Each jaw of a small gripper has a middle plate with a further finger above and below it, so that an object is held over some height and can't tilt. Design that finger; the same part serves all four places, 4,000 a year. From the jaw's pivot, with x toward the tip and y away from the opposite jaw, it is held by M3 threads at (30.6, 0) and (59, -9.3). It must grip from x = 59 to 79, level with the middle plate's face at y = -15.9; the two jaws meet at y = -16. The gripper's box fills the space up to 17 mm from the pivot and stays there as the jaw swings. The worst force is 2.3 N at the tip. Objects are light and smooth, such as table-tennis balls.

One part has to serve left and right, top and bottom. A flat plate does this by being turned over, so it is 3 mm acrylic, laser-cut, with no marked face.

It begins at x = 27, which leaves 2 mm of wall behind the first hole and keeps it well outside the box. From an 8 mm wide root, the inner edge curves across to the gripping face, and the back runs straight from a rounded knee to a tip 5.5 mm wide.

The tip stands 20 mm beyond the second screw, so 2.3 N bends the finger there by 46 N mm. The section is over 12 mm deep at that hole, and the stress stays below 1 MPa. Eight serrations, 2.5 mm apart and 0.8 mm deep, give the face some bite on soft objects; a smooth, hard ball is held by friction. Round a 40 mm table-tennis ball each jaw leans out by 14° with the ball at the tip and 18° with it at x = 59, so the friction coefficient must be above 0.25 and 0.32, or the ball is squeezed out. Dry acrylic on hard plastic gives about 0.4, which holds it but leaves little for dust or grease; a rubber band round each jaw's tips gives more. The holes are 3.2 mm, for M3.

CAD program (CadQuery, mm):

```python
"""Finger."""

import cadquery as cq

T = 3  # clear acrylic
M3_HOLE = 3.2
MODULE = 2
TEETH = 16
JAW_CENTRES = MODULE * TEETH
NECK_W, FINGER_START, KNEE, JAW_TIP, JAW_TIP_W = 8, 27, 38.5, 79, 5.5
GRIP_FACE, GRIP_START = 0.1 - JAW_CENTRES / 2, 59
SERRATIONS, SERRATION_H = 8, 0.8
FINGER_HOLES = [(30.6, 0), (59, -9.3)]


def finger_outline(start):
    """A finger along X from start; its serrated face looks to -Y."""
    half, pitch = NECK_W / 2, (JAW_TIP - GRIP_START) / SERRATIONS
    teeth = [(GRIP_START + k * pitch / 2, GRIP_FACE + SERRATION_H * (k % 2)) for k in range(2 * SERRATIONS + 1)]
    outline = (
        cq.Workplane("XY")
        .moveTo(start, -half)
        .lineTo(KNEE - 3, -half)
        .tangentArcPoint(teeth[0], relative=False)
    )
    for x, y in teeth[1:]:
        outline = outline.lineTo(x, y)
    return outline.lineTo(JAW_TIP, GRIP_FACE + JAW_TIP_W).lineTo(KNEE, half).lineTo(start, half).close()


def is_end_corner(edge):
    c = edge.Center()
    return abs(c.x - FINGER_START) < 0.01 or (c.x > JAW_TIP - 0.01 and c.y > GRIP_FACE + 1)


finger = finger_outline(FINGER_START).extrude(T)
finger = finger.edges("|Z").filter(lambda e: abs(e.Center().x - KNEE) < 0.01).fillet(12)
finger = finger.edges("|Z").filter(is_end_corner).fillet(1)
finger = (
    finger.faces(">Z")
    .workplane(origin=(0, 0, T))
    .pushPoints(FINGER_HOLES)
    .hole(M3_HOLE)
)

result = finger
```
